A bench-top water bath needs a skirt round the foot of its front and two sides. Datum: middle of the skirt's front face, on top of the base plate; x right, y rearward, z up.

- Outside 400 mm wide, front corners of 16 mm radius, to match the parts above. A wall stands across the rear at y 235.
- A 3 mm sheet with its edges at x ±196 and y 4 is welded inside it at the bottom.
- It holds the foot of a clear guard, whose outer face is at x ±195.5 and y 4.5. The guard's notch on the right, y 145 to 175 and up to z 27, must be hidden.
- The bath stays in view above z 35 left of x 100.
- A drain coupling with M14 thread sits in the right side at y 160, z 13, and is earthed through this part.
- Water and solvent drips; hands touch the upper edge.
- 200 a year.

One strip can make all three sides without a corner joint. I cut it by laser from 4 mm 5052-H32, which bends and welds well, and bend it twice round a radius punch. The inside radius is 12 mm, three times the thickness, and gives the 16 mm outside. The side walls end 0.2 mm short of the rear wall.

The strip is 29 mm high along the view, enough to hold the guard's foot. Through a sloping jog between x 102 and 116 it rises to 46 mm, and stays so along the right side, where it covers the guard's notch by 19 mm.

The lower inner edge has a 2 mm chamfer for the inner sheet's weld. A square edge would leave the weld no room: above the sheet a bead would meet the guard, 0.5 mm from the wall, and below it would stand on the base plate. The chamfer is ground before welding; the weld is laid in it from below, in stitches, and dressed flush.

The coupling gets a 14.5 mm hole. Paint goes on after the inner sheet is welded in, with the metal masked under the coupling's nut so that the earth connection is bare. The edges are broken on the mill, as hands meet them.

CAD program (CadQuery, mm):

```python
"""Lower band. x and y are the brief's; z runs up from the bench, so the brief's datum, on top of the base plate, lies at z = 20."""

import cadquery as cq

HALF_W = 200
BATH_DEPTH = 235
CORNER_R = 16
FOOT_H = 12
BASE_T = 8
BASE_TOP = FOOT_H + BASE_T
BAND_T = 4
WELD_CHAMFER = 2  # takes the inner sheet's weld, dressed flush
LOWER_BAND_Z, LOWER_JOG = (49, 66), (102, 116)  # top edge left and right of the jog; where the jog runs
DRAIN_AT = (90, 160)
DRAIN_Z = 33


def bath_block(inset, depth, height):
    """A block with the bath's rounded front corners, inset from the outside."""
    return (
        cq.Workplane("XY", origin=(0, inset, BASE_TOP))
        .box(2 * (HALF_W - inset), depth - inset, height, centered=(True, False, False))
        .edges("|Z and <Y")
        .fillet(CORNER_R - inset)
    )


(low, high), (x0, x1) = LOWER_BAND_Z, LOWER_JOG

band = bath_block(0, BATH_DEPTH - 0.2, high - BASE_TOP).cut(
    bath_block(BAND_T, BATH_DEPTH, high - BASE_TOP)
)
# from the front's lower inner edge it runs on round both bends
band = band.edges(cq.selectors.NearestToPointSelector((0, BAND_T, BASE_TOP))).chamfer(WELD_CHAMFER)

jog = (
    cq.Workplane("XZ")
    .polyline([
        (-HALF_W, low), (x0, low), (x1, high),
        (x1 + 10, high), (x1 + 10, high + 5), (-HALF_W, high + 5),
    ])
    .close()
    .extrude(-BATH_DEPTH)
    .edges("|Y")
    .filter(lambda e: x0 - 1 < e.Center().x < x1 + 1)
    .fillet(8)
)

# drain coupling
drain = (
    cq.Workplane("YZ", origin=(HALF_W, DRAIN_AT[1], DRAIN_Z))
    .circle(14.5 / 2)
    .extrude(-BAND_T)
)

result = band.cut(jog).cut(drain)
```
